- Purpose: joins the thin sheet skin of a delivery robot's cabinet to the plates at its floor and top, on three sides, with no screw showing outside.
- Skin: 1.5 mm aluminium, bent round two corners. The shortest flat between bends is 410 mm.
- Plates: level, at right angles to the skin. The floor plate's edge stops 9.5 mm short of the skin's inner face. Each place has two M4 threads, 240 mm apart and 15 mm from the skin.
- Room: the cabinet's posts stand 28 mm inside the skin.
- Load: the skin's own 4 kg, and a person leaning on it with up to 110 N.
- Indoors, dry inside.
- There are six places on each robot, so 1,200 a year.

Skin and plate meet at a right angle, so a stock angle is the whole answer: one leg is bonded to the skin, the other screwed to the plate. I take 20 x 20 x 1.5 mm in 6063, sawn to length and drilled in a jig.

The plate's edge stops 9.5 mm short of the skin, which puts the screws 15 mm in. A 20 mm leg reaches past the M4 heads and still clears the posts by 8 mm.

The shortest flat is 410 mm, so a length of 390 mm fits all three sides. With its two 4.5 mm holes placed evenly about the middle, the same piece also works turned over under the top plate. Six places need one part.

The bonded leg offers 390 x 20 = 7,800 mm². Even 110 N on a single rail is only 0.014 MPa on the adhesive.

The part in CadQuery (millimetres):

```python
"""Wrap rail. An angle about the middle of its heel: the upright leg is bonded to the wrap, the other screwed to a plate."""

import cadquery as cq

CLEAR = {2: 2.4, 3: 3.4, 4: 4.5, 5: 5.5, 6: 6.6, 8: 9, 10: 10.5}
RAIL, RAIL_T, RAIL_L, RAIL_HOLES = 20, 1.5, 390, [(-120, 15), (120, 15)]  # angles bonded inside the wrap

rail = (
    cq.Workplane("YZ")
    .polyline([(0, 0), (RAIL, 0), (RAIL, RAIL_T), (RAIL_T, RAIL_T), (RAIL_T, RAIL), (0, RAIL)])
    .close()
    .extrude(RAIL_L / 2, both=True)
    .copyWorkplane(cq.Workplane("XY"))
    .pushPoints(RAIL_HOLES)
    .circle(CLEAR[4] / 2)
    .cutThruAll()
)

result = rail
```
